Each arm of a 100 g quadcopter ends in a motor that hits the ground early in a crash. Design the piece that shields it and serves as a foot. Datum: the motor's axis at the arm's underside, u outward along the arm, in mm.

- The arm is 2.5 thick. Half outline (u, across): (−7, 2.5), (−4.6, 5.7), (−2, 5.6), (−0.9, 4.4), (0.9, 4.4), (2, 5.6), (4.7, 5.8), (7.6, 2).
- The ground is 3.0 below the arm.
- The turning bell is 15.8 across and starts 5.4 up. Propeller blades pass 11.4 up.
- Four M2 button screws on a 9 circle, at 45 degrees to the arm, hold the motor; heads are 3.5 across. Two opposite ones, 4.5 long, must bear on the arm itself. The other two are 5 long and may hold this piece.
- The motor's tapped base is 2.1 thick, with windings 2.6 above the arm's top.
- 800 a year.

A shield that is also a foot has to give, so it is moulded in TPU. The arm's tip lies in a pocket with 0.2 mm of play, and about 4.6 mm of TPU stands ahead of it. From there a horn rises 9 mm above the arm's underside, which leaves about 2.4 mm below the blades. A 17.4 mm well gives the bell at least 0.8 mm of air. The inboard side stays low and open for the motor's wires.

The sole is 3.0 mm thick. Two 3.9 mm holes pass right through it, so the short screws clamp the motor metal to metal. The other two screws sit in 2.0 mm pockets on a 1.0 mm floor and keep 1.5 mm of thread in the base. If that floor is crushed flat, their tips still stop 0.1 mm short of the windings.

The well and the pocket's walls have 1 degree of draft, and the mould parts along the sloping cheeks.

CAD program (build123d, mm):

```python
"""Motor guard. The origin is on the motor's axis at the ground, 3.0 below the arm's underside; x runs outward along the arm, z up."""

import math
from build123d import *

SOLE = 3.0  # from the ground to the arm's underside
M2_CLEAR = 2.1
BUTTON_POCKET_D = 3.9
BUTTON_POCKET_H = 2.0
SOFT_PLAY = 0.2
DRAFT = 1
MOTOR_PCD = 9.0
PAD = [(-7.0, 2.5, 3), (-4.6, 5.7, 0.8), (-2.0, 5.6, 1), (-0.9, 4.4, 1.1), (0.9, 4.4, 1.1), (2.0, 5.6, 1), (4.7, 5.8, 1.2), (7.6, 2.0, 1.2)]  # along and across the arm
GUARD_ROWS = {0: [(-6.2, 3.6), (-4.8, 6.0), (3.0, 6.1), (6.0, 5.4), (9.4, 1.5)], 1: [(-6.4, 3.8), (-5.0, 6.3), (3.3, 6.6), (6.6, 6.2), (10.2, 1.8)],
              4.2: [(-6.5, 3.8), (-5.0, 6.6), (4.0, 8.3), (8.6, 7.8), (12.4, 2.4)], 8: [(-6.5, 3.8), (-5.0, 6.6), (4.3, 8.8), (9.4, 7.6), (13.2, 1.7)],
              12: [(-6.5, 3.8), (-5.0, 6.6), (5.0, 8.4), (9.8, 6.4), (14.0, 0.8)]}
GUARD_CHEEK = [(-3.6, SOLE), (-0.3, 6.2), (3.2, 6.2), (7.2, 12)]
GUARD_WELL_D = 17.4
UP = (Align.CENTER, Align.CENTER, Align.MIN)


def chain(corners, closed=True):
    """Lines from corner to corner, with each corner rounded to its radius."""
    points, ends = [Vector(*c[:2]) for c in corners], []
    for k, (p, c) in enumerate(zip(points, corners)):
        if len(c) < 3 or not c[2]:
            ends.append((p, None, p))
            continue
        a, b = (points[k - 1] - p).normalized(), (points[(k + 1) % len(points)] - p).normalized()
        half = math.radians(a.get_angle(b)) / 2
        ends.append((p + a * (c[2] / math.tan(half)), p + (a + b).normalized() * (c[2] / math.sin(half) - c[2]), p + b * (c[2] / math.tan(half))))
    edges = []
    for k, (first, middle, last) in enumerate(ends):
        if middle is not None:
            edges.append(Edge.make_three_point_arc(first, middle, last))
        if closed or k + 1 < len(ends):
            following = (k + 1) % len(ends)
            assert (ends[following][0] - last).dot(points[following] - points[k]) > 0, f"no room for the radii at {corners[k]}"
            edges.append(Edge.make_line(last, ends[following][0]))
    return Wire(edges)


def region(corners):
    """The face inside a list of corners, looking up."""
    area = sum(a[0] * b[1] - b[0] * a[1] for a, b in zip(corners, [*corners[1:], corners[0]]))
    return Face(chain(corners if area > 0 else corners[::-1]))


def both_cheeks(half):
    return [*[(u, -w, *rest) for u, w, *rest in half], *half[::-1]]


def polar(radius, count, start=0):
    return [(radius * math.cos(math.radians(start + 360 * k / count)), radius * math.sin(math.radians(start + 360 * k / count))) for k in range(count)]


MOTOR_HOLES = polar(MOTOR_PCD / 2, 4, 45)
CLAMP_HOLES, GUARD_HOLES = MOTOR_HOLES[::2], MOTOR_HOLES[1::2]


def guard_body():
    with BuildPart() as body:
        loft([Pos(0, 0, z) * region(both_cheeks(half)) for z, half in GUARD_ROWS.items()], ruled=True)
    return body.part


body, top, seat = guard_body(), max(GUARD_ROWS), GUARD_CHEEK[1][1]
with BuildPart() as guard:
    add(body)
    with BuildSketch(Plane.XZ):
        Polygon((-10, top), (-10, SOLE), *GUARD_CHEEK, align=None)
    extrude(amount=10, both=True, mode=Mode.SUBTRACT)
    with BuildSketch(Plane.XY.offset(SOLE)):  # the arm's tip lies in here
        add(region(both_cheeks([(-12, PAD[0][1], 0), *PAD])))
        offset(amount=SOFT_PLAY)
    extrude(amount=top, taper=-DRAFT, mode=Mode.SUBTRACT)
    with Locations((0, 0, seat)):
        Cone(GUARD_WELL_D / 2, GUARD_WELL_D / 2 + top * math.tan(math.radians(DRAFT)), top, align=UP, rotation=(0, 0, 180), mode=Mode.SUBTRACT)
    with Locations(*CLAMP_HOLES):
        Hole(BUTTON_POCKET_D / 2)
    with Locations(*GUARD_HOLES):
        Hole(M2_CLEAR / 2)
        Cylinder(BUTTON_POCKET_D / 2, BUTTON_POCKET_H, align=UP, mode=Mode.SUBTRACT)

result = guard.part
```
